We need 200,000 a year of the upper housing of a model-car servo, which closes the gear room and mounts the servo. From the servo's centre and underside: it meets the body at z 24.7, around locating lips whose outer faces are at x ±18.95 and y ±8.85. It rests on a tray at z 26.7 with 4.4 mm holes on 48 × 10 mm. Four 2 mm thread-forming screws at x ±17.7, y ±7.6 come up to z 31.0. A 6 × 9 × 2.5 mm bronze bush sits at x -10 from z 33.9 and takes 75 N sideways; the horn starts at z 37.3. Two 1.5 mm gear pins at x 1 and 10 end at z 35.2, above gear hubs that need room to z 32.85 and 33.7; at x 1 a rim of 7.3 mm radius reaches z 33.6. The output's lug, 2.4 mm wide, 7 mm in radius and reaching z 33.1, must stop 95° either side of -x against 71 N. The wheel below it reaches z 30.3. Expect -20 to 60 °C.

Mount, bearing seat and end stops all belong to this housing, so it is injection moulded in PA6-GF30 with 1.0 mm walls and 0.5° draft. The ears are flat tabs 2.5 mm thick, 54.4 mm over both, with closed holes; only about 1 mm remains outside each hole.

The bush presses in from below with 0.06 mm of interference, against a shoulder under the collar. The stops are 1.4 mm ribs hanging from the roof to z 31, clear of the wheel, each backed by a buttress on the side away from the lug. At its lower end each rib runs 0.07 mm into the side wall. If it were 0.1 mm shorter, its lowest 0.5 mm would end 0.03 mm short of the wall, a slit too thin for mould steel to form.

The pin at x 10 gets a round 1.52 mm socket. The one at x 1 gets a socket 0.15 mm longer along x, so a small difference in pin spacing between the two mouldings cannot jam assembly. Corner bosses carry tapered 1.7 mm pilot holes that run 0.8 mm past the screw ends.

CAD program (CadQuery, mm):

```python
"""Top case."""

import math
import cadquery as cq

CASE_L, CASE_W, CASE_R = 40, 19.8, 1  # at the seam under the top case
DRAFT = 0.5
SEAM_Z = 24.7
SHOULDER_Z = 32.6
ROOF_Z = 36
COLLAR_Z = 37.2
TOP_WALL = 1.0
SHOULDER_T = 1.1
RIB = 0.9
LEAD_IN, INNER_R = 0.3, 0.3
ROOF_FOOT, ROOF_TOP = (-19.4, 16.2, 18.6), (-18.5, 14, 18.2)  # from x, to x, width
EDGE_R = 0.5
COLLAR_D, COLLAR_TOP_D = 13, 11  # the boss round the shaft, its outline
EAR_Z, EAR_T, EAR_L, EAR_W, EAR_R = 26.7, 2.5, 54.4, 17.5, 1
MOUNT_X, MOUNT_Y, MOUNT_D = 48, 10, 4.4
PILOT_END_Z = 31.8
SCREW_X, SCREW_Y = 17.7, 7.6
SCREWS = [(sx * SCREW_X, sy * SCREW_Y) for sx in (-1, 1) for sy in (-1, 1)]
PILOT_D = 1.7
TOP_POST_R = 1.9
MESH_1_MODULE, MESH_1_PINION, MESH_1_WHEEL = 0.3, 9, 51
MESH_4_MODULE, MESH_4_PINION, MESH_4_WHEEL = 0.5, 12, 32
OUTPUT_X = -10
CENTRE_X = OUTPUT_X + MESH_4_MODULE * (MESH_4_PINION + MESH_4_WHEEL) / 2
MOTOR_X = CENTRE_X + MESH_1_MODULE * (MESH_1_PINION + MESH_1_WHEEL) / 2
THRUST, END_PLAY = 0.05, 0.2
GEAR_2_Z = 24.05
GEAR_3_Z = 26
GEAR_2_H = 9.5
GEAR_3_H = 7.5
GEAR_3_HUB_H = 0.25
GEAR_3_RECESS = (1.6, 5.2, 1)
PIN_D = 1.5
PIN_TOP_Z = 35.2
PIN_SOCKET_D = PIN_D + 0.02
PIN_BOSS_R, PIN_LEAD_IN = 1.55, 0.2
SOCKET_SLOT = 0.15  # the centre socket is this much longer along x, where the separating forces of gear 3's two meshes cancel
CENTRE_SOCKET_Z = GEAR_3_Z + GEAR_3_H - GEAR_3_RECESS[2] + GEAR_3_HUB_H + END_PLAY - 2 * THRUST
END_SOCKET_Z, SOCKET_END_Z = GEAR_2_Z + GEAR_2_H + END_PLAY - THRUST, PIN_TOP_Z + 0.2
BUSH_BORE_D, BUSH_D, BUSH_H, BUSH_Z, BUSH_PRESS = 6, 9, 2.5, 33.9, 0.06  # sintered bush, pressed into the top case
BUSH_SEAT_D = BUSH_D - BUSH_PRESS
LUG_W = 2.4
STOP_ANGLE = 95
STOP_T = 1.4
STOP_Z = 31
BUTTRESS_AT, BUTTRESS_L = 6.3, 2.2  # a rib behind each stop


def level(z):
    return cq.Workplane("XY", origin=(0, 0, z))


def rounded_rectangle(length, width, radius):
    return cq.Sketch().rect(length, width).vertices().fillet(radius)


def notched_room(radius, z, height):
    """A drafted room with four notches, each at this radius from its case screw."""
    reach = 12
    x, y = SCREW_X - radius, SCREW_Y - radius
    inner_corners = cq.selectors.BoxSelector((-x - 0.1, -y - 0.1, -1), (x + 0.1, y + 0.1, 1))
    outline = (
        cq.Sketch()
        .rect(CASE_L - 2 * TOP_WALL, CASE_W - 2 * TOP_WALL)
        .rarray(2 * x + reach, 2 * y + reach, 2, 2)
        .rect(reach, reach, mode="s")
        .reset()
        .vertices(inner_corners)
        .fillet(radius)
    )
    return level(z).placeSketch(outline).extrude(height, taper=DRAFT)


def roof_outline(size, inset, z):
    x0, x1, width = size
    outline = rounded_rectangle(x1 - x0 - 2 * inset, width - 2 * inset, CASE_R - inset / 2)
    return outline.moved(cq.Location((x0 + x1) / 2, 0, z))


def drafted(radius, height, angle=DRAFT):
    """What is left of a radius after this height of draft."""
    return radius - height * math.tan(math.radians(angle))


def pilot_hole(depth):
    """The cored hole that a screw forms its thread in, upward from z = 0."""
    core = cq.Solid.makeCone(drafted(PILOT_D / 2, -depth / 2), drafted(PILOT_D / 2, depth / 2), depth)
    lead_in = cq.Solid.makeCone(PILOT_D / 2 + LEAD_IN, PILOT_D / 2, LEAD_IN)
    return cq.Workplane(obj=core).union(cq.Workplane(obj=lead_in))


def pin_bore(diameter, depth):
    """A plain bore for a gear pin, upward from its lead-in at z = 0."""
    lead_in = cq.Solid.makeCone(diameter / 2 + PIN_LEAD_IN, diameter / 2, PIN_LEAD_IN)
    return cq.Workplane("XY").circle(diameter / 2).extrude(depth).union(cq.Workplane(obj=lead_in))


ceiling_z, shoulder_room_z = ROOF_Z - TOP_WALL, SHOULDER_Z - SHOULDER_T

# skirt, side walls and the gear roof
case_outline = rounded_rectangle(CASE_L, CASE_W, CASE_R)
top = (
    level(EAR_Z)
    .placeSketch(case_outline)
    .extrude(SHOULDER_Z - EAR_Z, taper=DRAFT)
    .faces(">Z")
    .edges()
    .fillet(EDGE_R)
)
skirt = level(SEAM_Z).placeSketch(case_outline).extrude(EAR_Z - SEAM_Z)
roof = (
    cq.Workplane("XY")
    .placeSketch(roof_outline(ROOF_FOOT, 0, SHOULDER_Z), roof_outline(ROOF_TOP, 0, ROOF_Z))
    .loft()
    .faces(">Z")
    .edges()
    .fillet(EDGE_R)
)
collar = cq.Solid.makeCone(COLLAR_D / 2, COLLAR_TOP_D / 2, COLLAR_Z - ROOF_Z, pnt=cq.Vector(OUTPUT_X, 0, ROOF_Z))
top = top.union(skirt).union(roof).union(cq.Workplane(obj=collar))

# ears
ears = level(EAR_Z).placeSketch(rounded_rectangle(EAR_L, EAR_W, EAR_R)).extrude(EAR_T, taper=DRAFT)
roots = cq.selectors.BoxSelector(
    (-CASE_L / 2, -1, EAR_Z + EAR_T - 0.01), (CASE_L / 2, 1, EAR_Z + EAR_T + 0.01)
)
top = top.union(ears).edges(roots).fillet(LEAD_IN)
mount_hole = cq.Solid.makeCone(MOUNT_D / 2, drafted(MOUNT_D / 2, -EAR_T), EAR_T)
top = top.cut(level(EAR_Z).rarray(MOUNT_X, MOUNT_Y, 2, 2).eachpoint(lambda loc: mount_hole.moved(loc)))

# gear room with a screw boss in each corner
top = top.cut(notched_room(TOP_POST_R, SEAM_Z, shoulder_room_z - SEAM_Z))
room = (
    cq.Workplane("XY")
    .placeSketch(
        roof_outline(ROOF_FOOT, TOP_WALL, shoulder_room_z),
        roof_outline(ROOF_TOP, TOP_WALL, ceiling_z),
    )
    .loft()
    .faces(">Z")
    .edges()
    .fillet(INNER_R)
    .intersect(notched_room(TOP_POST_R + 0.1, shoulder_room_z, ceiling_z - shoulder_room_z))
)
top = top.cut(room)
pilot = pilot_hole(PILOT_END_Z - SEAM_Z)
for x, y in SCREWS:
    top = top.cut(pilot.translate((x, y, SEAM_Z)))

# two stops for the lug of the output gear
stop_top_z = ROOF_Z - TOP_WALL / 2
# the ribs run into the side walls, down to their lower ends
between_walls = level(STOP_Z).rect(CASE_L, CASE_W - 2 * TOP_WALL + 0.1).extrude(stop_top_z - STOP_Z)
for side in (-1, 1):
    frame = cq.Workplane("XY", origin=(OUTPUT_X, 0, stop_top_z)).transformed(
        rotate=(0, 0, side * (180 - STOP_ANGLE))
    )
    stop = (
        frame.moveTo(BUSH_D / 2 + 0.3 + CASE_W / 4, -side * (LUG_W + STOP_T) / 2)
        .rect(CASE_W / 2, STOP_T)
        .extrude(STOP_Z - stop_top_z, taper=DRAFT)
    )
    # the buttress starts in the middle of the stop
    buttress_l = BUTTRESS_L + STOP_T / 2
    buttress = (
        frame.moveTo(BUTTRESS_AT, -side * (LUG_W / 2 + STOP_T / 2 + buttress_l / 2))
        .rect(RIB, buttress_l)
        .extrude(STOP_Z - stop_top_z, taper=DRAFT)
    )
    top = top.union(stop.union(buttress).intersect(between_walls))

# seat of the output bushing
seat = cq.Workplane("XY", origin=(OUTPUT_X, 0, BUSH_Z))
seat_lead_in = cq.Solid.makeCone(
    BUSH_SEAT_D / 2 + LEAD_IN, BUSH_SEAT_D / 2, LEAD_IN, pnt=cq.Vector(OUTPUT_X, 0, BUSH_Z)
)
top = (
    top.union(seat.circle(BUSH_D / 2 + TOP_WALL).extrude(ceiling_z - BUSH_Z))
    .cut(seat.circle(BUSH_SEAT_D / 2).extrude(BUSH_H))
    .cut(cq.Workplane(obj=seat_lead_in))
    .cut(seat.circle(BUSH_BORE_D / 2 + 0.25).extrude(COLLAR_Z - BUSH_Z))
)

# sockets of the gear pins: the end one is round, the centre one takes up the scatter of their distance
for x, mouth in ((CENTRE_X, CENTRE_SOCKET_Z), (MOTOR_X, END_SOCKET_Z)):
    top = top.union(level(mouth).moveTo(x, 0).circle(PIN_BOSS_R).extrude(ceiling_z - mouth))
top = top.cut(pin_bore(PIN_SOCKET_D, SOCKET_END_Z - END_SOCKET_Z).translate((MOTOR_X, 0, END_SOCKET_Z)))
top = top.cut(
    level(CENTRE_SOCKET_Z)
    .moveTo(CENTRE_X, 0)
    .slot2D(SOCKET_SLOT + PIN_SOCKET_D, PIN_SOCKET_D)
    .extrude(SOCKET_END_Z - CENTRE_SOCKET_Z)
)
socket_mouth = cq.selectors.BoxSelector(
    (CENTRE_X - 1.2, -1.2, CENTRE_SOCKET_Z - 0.05),
    (CENTRE_X + 1.2, 1.2, CENTRE_SOCKET_Z + 0.05),
    boundingbox=True,
)
top = top.edges(socket_mouth).chamfer(PIN_LEAD_IN)

result = top
```
